This piece roofs one cabinet section, 508 mm wide and 381 deep, over a cable space; 2,000 are needed a year. From the left side, the front and the side plates' top edges, it rests on supports threaded #10-32 at 18 mm from either side, 34, 170 and 356 from the front, and on a rear flange with nuts at 164 and 344 across, 366 back, while 3/8-inch lifting bolts pass through at 20.5 mm from either side, 242 back. The side plates' folded front edges take 6 mm at each front corner, a removable front cover ends 4 mm below the top edges, and hands reach in past the roof's front edge when that cover is off.

Only the front edge needs more than a flat sheet. Hands pass it, and a bare 1.5 mm edge would be sharp and limp between the corners, so I fold it under into an open hem. The hem hangs 3 mm below the side plates' top edges and leaves 1 mm to the front cover.

The hem stops 0.5 mm short of the side plates' folded edges, and the sheet is 507 mm wide, so that neighbouring roofs don't push the sections apart.

DC01 of 1.5 mm is enough, because the lifting pull goes through the bolts into the supports below and doesn't bend the roof. The plate is laser-cut, with eight holes of 5.5 mm for its screws and two of 10.5 for the lifting bolts, then hemmed and painted.

The part in OpenSCAD (millimetres):

```openscad
// Top plate. Hemmed in front, between the hems of the side plates.

$fn = 96;

WIDTH = 508;
DEPTH = 381;
CENTRE = WIDTH / 2;
SHEET = 2;
THIN = 1.5;
PLAY = 0.5;
CLEAR_10 = 5.5;
CLEAR_38 = 10.5;  // hole for 3/8-16
HEM = 3 * SHEET;
HEM_LEG = 11.5;
TOP_SCREW_X = 18;
TOP_SCREW_Y = [34, 170, 356];
TOP_REAR_HOLES = [for (dx = [-90, 90]) [CENTRE + dx, DEPTH - 15]];
LIFT_BOLT_Y = 242;
LIFT_BOLT_X = 20.5;  // the lifting bolts' distance from either side
eps = 0.01;

// A distance from either side of a section.
function both(x) = [x, WIDTH - x];

// Points of a half circle, from its top round the front to its bottom.
function front_arc(c, r, steps = 48) =
    [for (k = [0 : steps]) let (a = 90 + 180 * k / steps) c + r * [cos(a), sin(a)]];

function reversed(points) = [for (k = [len(points) - 1 : -1 : 0]) points[k]];

TOP_SCREWS = concat([for (x = both(TOP_SCREW_X), y = TOP_SCREW_Y) [x, y]], TOP_REAR_HOLES);
LIFT_BOLTS = [for (x = both(LIFT_BOLT_X)) [x, LIFT_BOLT_Y]];

t = THIN;
m = THIN / 2;
notch = 3 * t;

module holes(d, places) {
    for (p = places)
        translate([p[0], p[1], -eps])
            cylinder(d = d, h = t + 2 * eps);
}

// Section (y, z) of the hem, folded back under the plate with inside radius m.
module hem_section() {
    bend = [m + t, -m];
    polygon(concat(
        [[notch + eps, t]],
        front_arc(bend, m + t),
        [[HEM_LEG, -2 * t], [HEM_LEG, -t]],
        reversed(front_arc(bend, m)),
        [[notch + eps, 0]]
    ));
}

module plate() {
    difference() {
        union() {
            translate([PLAY, notch, 0])
                cube([WIDTH - 2 * PLAY, DEPTH - notch, t]);
            translate([HEM + PLAY, 0, 0])
                rotate([90, 0, 90])
                    linear_extrude(height = WIDTH - 2 * (HEM + PLAY))
                        hem_section();
        }
        holes(CLEAR_10, TOP_SCREWS);
        holes(CLEAR_38, LIFT_BOLTS);
    }
}

plate();
```
